- Carries the rear of a drone's battery bay from the tail tube above it.
- All sizes are from the tube's axis, which runs fore and aft.
- The tube is 44 in diameter. A separate cap covers its upper half and is drawn down by two M4 screws from above, 26.5 either side.
- The deck's flat top lies 25 below the axis and ends 74 either side. Under it, the bay has fixed M3 nuts 67.5 either side.
- Radio cases end 7 ahead of the M4 screws' plane.
- At the 60 N a motor it is sized for, the empty aircraft of 11.7 kg with its six motors pulls 3.14 g, and two thirds of the 5.3 kg pack hang here: 109 N down, half on each side.
- Make 100 a year.

The load comes in at 67.5 on each side and goes up to the cap through its screws at 26.5, so the piece is a saddle with two arms. One outline serves its whole depth, and it is milled from 10 mm of 6061-T6, which clears the radios by 2.

The arms taper from 12 thick near the saddle to 5 at the feet, following the bending moment. The feet have clearance holes for M3; the saddle is tapped M4, 10 deep, for the cap.

The saddle's top faces stop 0.3 short of the tube's axis, so the screws close on the tube and not metal on metal.

The weakest place is under the tube, where 3 mm remain. There 54 N x 41 mm bends a section of 15 mm³: about 150 MPa, just over half of yield.

The part in build123d (millimetres):

```python
"""Bay bearer. A saddle with two arms: it hangs the rear of the battery bay from the tail stem.
Drawn lying on its side: the stem's axis is z, and y points down."""

from build123d import *

M3_CLEAR = 3.4
TAP_DRILL = {3: 2.5, 4: 3.3}
STEM_D = 44
CLAMP_T = 10
CLAMP_WIDTH = 63
CLAMP_HEIGHT = 25
CLAMP_GAP = 0.3
CLAMP_PITCH = 53
SADDLE_THREAD = (10, 13)
BEARER_HALF = 73
BEARER_ROOT = 12
BEARER_FOOT = 5
DECK_SCREW_Y = 67.5


def rod(start, way, d, length):
    return Solid.make_cylinder(d / 2, length, Plane(start, z_dir=way))


def turned(profile, axis=Axis.Z):
    """A solid of revolution from (radius, place along the axis)."""
    points = [(r, 0, s) if axis == Axis.Z else (s, r, 0) for r, s in profile]
    return Solid.revolve(Face(Wire.make_polygon(points)), 360, axis)


def blind_thread(d, thread_depth, drill_depth):
    """A tapped hole that goes down from z = 0; the drill's depth is that of its point."""
    core = TAP_DRILL[d] / 2
    return turned([(0, 0), (d / 2, 0), (d / 2, -thread_depth), (core, -thread_depth), (core, 0.6 * core - drill_depth), (0, -drill_depth)])


def cap_threads():
    return [Plane((x, CLAMP_GAP, 0), z_dir=(0, -1, 0)) * blind_thread(4, *SADDLE_THREAD) for x in (-CLAMP_PITCH / 2, CLAMP_PITCH / 2)]


foot, root = CLAMP_HEIGHT - BEARER_FOOT, CLAMP_HEIGHT - BEARER_ROOT
with BuildPart() as bearer:
    with BuildSketch() as side:
        Polygon((0, CLAMP_GAP), (CLAMP_WIDTH / 2, CLAMP_GAP), (CLAMP_WIDTH / 2, root), (DECK_SCREW_Y - 7, foot), (BEARER_HALF, foot), (BEARER_HALF, CLAMP_HEIGHT), (0, CLAMP_HEIGHT), align=None)
        fillet(side.vertices().filter_by(lambda v: root - 1 < v.Y < CLAMP_HEIGHT - 1 and v.X < DECK_SCREW_Y), 5)
        fillet(side.vertices().filter_by(lambda v: v.X > DECK_SCREW_Y or (v.X > 1 and v.Y < 1)), 1)
        mirror(about=Plane.YZ)
        Circle(STEM_D / 2, mode=Mode.SUBTRACT)
    extrude(amount=CLAMP_T / 2, both=True)
    add([*cap_threads(), *(rod((x, 0, 0), (0, 1, 0), M3_CLEAR, CLAMP_HEIGHT) for x in (-DECK_SCREW_Y, DECK_SCREW_Y))], mode=Mode.SUBTRACT)

result = bearer.part
```
